This is the steering arm of a model car servo. Zero is the tip of the servo's shaft, z up.

The shaft has the standard 25-tooth spline: 5.9 mm over the teeth, 5.22 mm at the roots, 3.9 mm exposed, tip chamfered 0.6 mm. An M2.5 x 6 pan head screw, head 5.0 mm across, goes into the shaft's end, which is tapped 5 mm deep. The servo's case lies at z -3.9 and must not be touched. The room ends at z 7.1.

Steering links screw directly into the arm with M2.5, at 13, 16 or 19 mm from the shaft. The link pulls at the outer hole with 18 N when the servo stalls, and with 42 N when a kerb forces it back. Outdoor use, wet and gritty; the arm is on show. 50,000 a year.

The spline is cut straight into the metal, and the hub's wall over it is under 0.9 mm, so I take aluminium 7075-T6, which is light and strong. It is milled from both sides, the socket broached, and the part anodised blue against weather.

The blind socket has 3.2 mm of teeth and 0.3 mm of chip room for the broach. Seated on the shaft's tip, the 7.7 mm hub stays 0.4 mm off the case. A 5.8 mm recess, 1 mm deep, takes the screw's head; with 2.5 mm of metal under it, 3.5 mm of screw reaches the shaft.

The arm is 2.3 mm thick and thickens to 3.5 mm at the link holes for more thread. A window lightens it. At 42 N the legs beside the window bend at about 38 MPa as a beam, plus 65 MPa as a frame, far below yield. The top of the pad is at z 4.7.

CAD program (CadQuery, mm):

```python
"""Horn, drawn upside down: z = 0 is the arm's upper face, 3.5 above the shaft's tip, and z points down to the servo."""

from math import acos, cos, pi, sin
import cadquery as cq

SPLINE_TEETH, SPLINE_D, SPLINE_ROOT, SPLINE_LAND = 25, 5.9, 5.22, 0.1  # servo spline 25T, with square vees
ARM_T, ARM_ROOT_D, ARM_TIP_D, ARM_CHAMFER = 2.3, 8.4, 4.2, 0.2
HORN_HUB_D, HORN_H, HORN_HOLE = 7.7, 7.0, 2.9
LINK_RADII = (13, 16, 19)
LINK_THREAD = 2.5
LINK_MOUTH = 2.7
PAD_H, PAD_FROM, PAD_R = 1.2, 11.0, 1.5
WINDOW_X, WINDOW_W, WINDOW_R = (5.1, 9.5), (4.6, 3.7), 1.1
CHAMFER_FROM = 5.2  # beside the hub the arm's edge is only tumbled
SOCKET_PLAY, SOCKET_DEPTH, SOCKET_PILOT, CHIP_ROOM = 0.04, 3.2, 5.35, 0.3  # seated on the shaft's tip, the hub clears the case by 0.4
SOCKET_MOUTH = 6.0
RECESS_D, RECESS_DEPTH = 5.8, 1.0  # for the screw's head


def polar(radius, angle):
    return radius * cos(angle), radius * sin(angle)


def serrated(play=0.0):
    """The corners of the servo spline's teeth, with a groove on +x."""
    step, points = 2 * pi / SPLINE_TEETH, []
    for k in range(SPLINE_TEETH):
        points.append(polar((SPLINE_ROOT + play) / 2, k * step))
        points += [polar((SPLINE_D + play) / 2, (k + 0.5) * step + side * SPLINE_LAND / SPLINE_D) for side in (-1, 1)]
    return points


def arm_plan():
    """The horn's arm: two circles and their common tangents."""
    lean = acos((ARM_ROOT_D - ARM_TIP_D) / 2 / LINK_RADII[-1])
    (x0, y0), (x1, y1) = polar(ARM_ROOT_D / 2, lean), polar(ARM_TIP_D / 2, lean)
    x1 += LINK_RADII[-1]
    return (
        cq.Workplane("XY")
        .moveTo(x0, y0)
        .threePointArc((-ARM_ROOT_D / 2, 0), (x0, -y0))
        .lineTo(x1, -y1)
        .threePointArc((LINK_RADII[-1] + ARM_TIP_D / 2, 0), (x1, y1))
        .close()
    )


def pad():
    """The thickened tip, which gives the link's screw more thread."""
    beyond = cq.Workplane("YZ", origin=(PAD_FROM, 0, 0)).rect(20, 20).extrude(20)
    return (
        arm_plan()
        .extrude(-PAD_H)
        .intersect(beyond)
        .edges("|Z")
        .edges("<X")
        .fillet(PAD_R)
        .faces("<Z")
        .edges()
        .chamfer(ARM_CHAMFER)
    )


def window():
    corners = [(x, -w / 2) for x, w in zip(WINDOW_X, WINDOW_W)] + [(x, w / 2) for x, w in zip(WINDOW_X, WINDOW_W)][::-1]
    return cq.Workplane("XY").polyline(corners).close().extrude(ARM_T).edges("|Z").fillet(WINDOW_R)


arm = arm_plan().extrude(ARM_T).faces(">Z").edges().chamfer(ARM_CHAMFER)
beside_hub = cq.Workplane("YZ", origin=(CHAMFER_FROM, 0, 0)).rect(20, 20).extrude(-20)
root = arm_plan().extrude(ARM_T).intersect(beside_hub)
hub = cq.Workplane("XY").circle(HORN_HUB_D / 2).extrude(HORN_H).faces(">Z").edges().chamfer(ARM_CHAMFER)
socket = (
    cq.Workplane("XY", origin=(0, 0, HORN_H))
    .polyline(serrated(SOCKET_PLAY))  # for the servo spline 25T
    .close()
    .extrude(-SOCKET_DEPTH)
)
recess = cq.Workplane("XY").circle(RECESS_D / 2).extrude(RECESS_DEPTH)

horn = arm.union(root).union(pad()).union(hub).cut(window()).cut(socket)
horn = (
    horn.faces(">Z")
    .workplane(origin=(0, 0, 0))
    .cskHole(SOCKET_PILOT, SOCKET_MOUTH, 90, depth=SOCKET_DEPTH + CHIP_ROOM)
    .faces(">Z")
    .workplane(origin=(0, 0, 0))
    .hole(HORN_HOLE)
    .cut(recess)
)
horn = (
    horn.copyWorkplane(cq.Workplane("XY", origin=(0, 0, ARM_T)))
    .pushPoints([(x, 0) for x in LINK_RADII])
    .cskHole(LINK_THREAD, LINK_MOUTH, 90)
)

result = horn
```
